When an end switch fails, something on the moving rod has to stop an actuator 5 mm beyond its 170 mm stroke, against 15 kN. The datum is a shoulder on the travelling nut, 27.8 mm across, from which a 24 mm thread runs 18.5 mm forward into the hollow push rod (29.9 mm outside, 24 mm thread). With the rod in, a fixed guide bush, 30 mm bore and 34 mm outside, starts 205 mm ahead of the shoulder. Ribs in the surrounding tube leave 34 mm free. Behind the shoulder sits a brittle magnet ring, 28 × 33 × 6 mm, which must be kept on the nut but never pressed. None of these parts turns. Make 1,500 a year.

The stop must meet the bush after 175 mm, so it reaches 205 − 175 = 30 mm ahead of the shoulder. A solid step on the rod would need thicker tube and much cutting; a turned collar of 6061-T6 does it with a short piece of bar.

A 5 mm lip with a 24.2 mm bore is clamped between the nut's shoulder and the rod's end, so it needs no fastener. From there a skirt of 30.1 mm bore runs forward around the rod.

The outside is 33 mm, 0.5 mm clear of the ribs on each side, and wide enough to keep the magnet ring on its seat. The skirt's wall is 1.45 mm. Less its chamfers, the rim meets the bush on about 94 mm², which makes 159 MPa at 15 kN.

The part in build123d (millimetres):

```python
"""Stop collar."""

from build123d import *

STROKE = 170
OVERTRAVEL = 5  # from a switch's trip point to the hard stop
BARREL_FRONT = -47.5
SOCKET_L = 16
NUT_X = BARREL_FRONT + SOCKET_L - OVERTRAVEL
NUT_SEAT_END = 35.5
MAGNET_FRONT = NUT_X - NUT_SEAT_END
STOP_D, STOP_LIP = 33, 5
TUBE_FRONT = -300
HEAD_SPIGOT_L = 23
ROD_D = 30
STOP_L = MAGNET_FRONT - STROKE - OVERTRAVEL - TUBE_FRONT - HEAD_SPIGOT_L  # the collar's rim meets the guide bush
ROD_THREAD = 24


def outline(corners):
    """The points of a turned half section, from corners (diameter, z) or (diameter, z, chamfer)."""
    spots = [Vector(c[0] / 2, c[1]) for c in corners]
    points = []
    for k, corner in enumerate(corners):
        if len(corner) == 2:
            points.append(spots[k])
        else:
            points += [spots[k] + (other - spots[k]).normalized() * corner[2] for other in (spots[k - 1], spots[(k + 1) % len(spots)])]
    return [(p.X, p.Y) for p in points]


def half_section(corners, plane=Plane.XZ):
    with BuildSketch(plane) as section:
        with BuildLine():
            Polyline(outline(corners), close=True)
        make_face()
    return section.sketch


def stop_section():
    """From the nut's shoulder. Its lip is clamped between nut and rod; its rim, which doesn't turn and so can't wedge, ends the way out."""
    bore, skirt = ROD_THREAD + 0.2, ROD_D + 0.1
    return [(bore, 0, 0.1), (STOP_D, 0, 0.3), (STOP_D, STOP_L, 0.2), (skirt, STOP_L, 0.3), (skirt, STOP_LIP), (bore, STOP_LIP)]


with BuildPart() as collar:
    revolve(half_section(stop_section()), Axis.Z)

result = collar.part
```
